Heater and sensor leads leave a tank through a side port, and this flange joins the port to a conduit with an ISO-K 63 centring ring and claws. The standard side is fixed: 95 mm outside, 12 mm thick, 70 mm bore, and a claw groove from 80 to 90 mm diameter, 2 mm deep, in the back. Behind it comes a stainless tube of 76.1 mm outside and 70.3 mm inside diameter, which ends 8 mm behind the seal face and has to be joined gas-tight. A slow flow of nitrogen passes at a few millibar. Leads are drawn over the mouth's edge during assembly. Sixty are made a year.

Every feature here is round, so I turn the flange from hollow bar, which saves boring out the middle. The claw groove is turned too, from the back. The material is 304, to weld to the tube.

The tube sits in a socket 4 mm deep and 76.6 mm wide, 0.25 mm clear a side. Its 3.3 mm shoulder stops the tube exactly 8 mm behind the face, so no jig is needed for length. Between socket and claw groove a lip of 1.7 mm remains.

The seal face is raised by 1 mm and 84 mm across. Only this face needs a fine finish, and the outer rim can take knocks without harming it. The bore's mouth has a 0.5 mm chamfer for the leads, and the rim is chamfered too.

The part in build123d (millimetres):

```python
"""Port flange. ISO-K 63 weld flange, its seal face at z = 0."""

from build123d import *

EDGE = 0.5
PORT_D, PORT_T, PORT_BORE = 95, 12, 70
SEAL_FACE_D, STEP, PORT_LEAD_IN = 84, 1, 0.5  # the ISO-K 63 centring ring's O-ring lies on this raised face
CLAW_IN, CLAW_OUT, CLAW_DEPTH = 80, 90, 2
SOCKET_D = 76.6
SOCKET_DEPTH = 4

with BuildPart() as part:
    with BuildSketch(Plane.XZ):
        Polygon((PORT_BORE / 2, 0), (PORT_BORE / 2, SOCKET_DEPTH - PORT_T), (SOCKET_D / 2, SOCKET_DEPTH - PORT_T), (SOCKET_D / 2, -PORT_T),
                (PORT_D / 2, -PORT_T), (PORT_D / 2, -STEP), (SEAL_FACE_D / 2 + STEP, -STEP), (SEAL_FACE_D / 2, 0), align=None)
        with Locations((CLAW_IN / 2, -PORT_T)):
            Rectangle((CLAW_OUT - CLAW_IN) / 2, CLAW_DEPTH, align=Align.MIN, mode=Mode.SUBTRACT)
        chamfer(vertices().group_by(Axis.X)[-1], EDGE)
        chamfer(vertices().group_by(Axis.X)[0].sort_by(Axis.Y)[-1], PORT_LEAD_IN)
    revolve(axis=Axis.Z)

result = part.part
```
